A wire feeder rides behind the elbow of a welding robot on a flat shelf, and this part joins that shelf to the elbow casting. Taking the elbow axis as datum, x rearward and z up, the casting offers a vertical pad, x = 72 to 102 and z = 1 to 55, with M8 threads at x = 87, z = 12 and 44; the shelf's underside lies at z = 114, with M5 threads at x = 98, 162 and 226, all 31 mm outboard of the pad's face. Feeder, valve and shelf weigh 5 kg, centred near x = 185 and z = 180, and quick turns push them sideways at up to 15 m/s². Spatter lands on everything; 1,200 are needed each year.

The two faces stand at right angles, so one bend does the job: an upright web on the pad and a 44 mm flange under the shelf, in 5 mm steel.

Sideways push is the hard case, because it bends the web across its thickness. It is 5×15 = 75 N, 136 mm above and 98 mm behind the upper M8 screw. So it bends the web about a slanting line through that screw, at a lever of √(136²+98²) = 168 mm, or 12.6 N m. The web is about 60 mm wide along that line, less a 9 mm hole, so the stress is 12,600/(51×5²/6) = 59 MPa, well below the 235 MPa at which S235 yields.

Past the pad the lower edge sweeps up on a wide radius, since the moment falls off toward the rear. The flange runs from x = 76 to 248 and takes its three M5 screws from below. Three more 5.5 mm holes stand in a row in the web. The blank is laser-cut, bent, tumbled and powder coated.

CAD program (OpenSCAD, mm):

```openscad
/* Feeder bracket, drawn with its web flat: x runs rearward from the elbow axis, y up from the shelf's underside
(114 above the elbow axis), and z outboard from the pad's face. */

$fn = 180;
eps = 0.01;

CLEARANCE_5 = 5.5;
CLEARANCE_8 = 9;

FEEDER_SHEET = 5;
t = FEEDER_SHEET;
r = 1.25 * t;

corners = [[72, -116, 6], [108, -116, 6], [128, -60, 55], [248, -58, 4],
           [248, -r - t, 0], [76, -r - t, 0], [68, -50, 10]];
holes = [[CLEARANCE_8, [[87, -102], [87, -70]]],
         [CLEARANCE_5, [for (x = [104, 146, 188]) [x, -28]]]];  // (d, spots)

// A flange, from x0 to x1 of span, folds up at y = 0
span = [76, 248];
high = 44;  // outside length
flange_holes = [CLEARANCE_5, [for (x = [98, 162, 226]) [x, 31]]];  // (d, spots as x and z)

function spot(c) = [c[0], c[1]];
function unit(v) = v / norm(v);

// The rounded corner at p, between the directions come and go
function corner_arc(p, come, go, r) =
    let (turn = atan2(cross(come, go), come * go),
         side = sign(turn),
         centre = p - come * r * abs(tan(turn / 2)) + side * r * [-come[1], come[0]],
         start = atan2(come[1], come[0]) - 90 * side,
         steps = ceil(abs(turn) / 360 * $fn))
    [for (i = [0 : steps])
        let (a = start + turn * i / steps)
        centre + r * [cos(a), sin(a)]];

// Points through corners (x, y, radius), counter-clockwise
function outline(corners) =
    let (n = len(corners))
    [for (k = [0 : n - 1])
        let (p = spot(corners[k]),
             come = unit(p - spot(corners[(k + n - 1) % n])),
             go = unit(spot(corners[(k + 1) % n]) - p))
        each (corners[k][2] > 0 ? corner_arc(p, come, go, corners[k][2]) : [p])];

module web() {
    linear_extrude(t)
        difference() {
            polygon(outline(corners));
            for (hole = holes, s = hole[1])
                translate(s) circle(d = hole[0]);
        }
}

module flange() {
    root = -r - t - 1;  // runs 1 into the web
    difference() {
        translate([span[0], 0, 0])
            rotate([90, 0, 90])
                linear_extrude(span[1] - span[0])
                    polygon(outline([[root, 0, 0], [0, 0, r + t], [0, high, 0],
                                     [-t, high, 0], [-t, t, r], [root, t, 0]]));
        for (s = flange_holes[1])
            translate([s[0], eps, s[1]])
                rotate([90, 0, 0])
                    cylinder(d = flange_holes[0], h = t + 2 * eps);
    }
}

union() {
    web();
    flange();
}
```
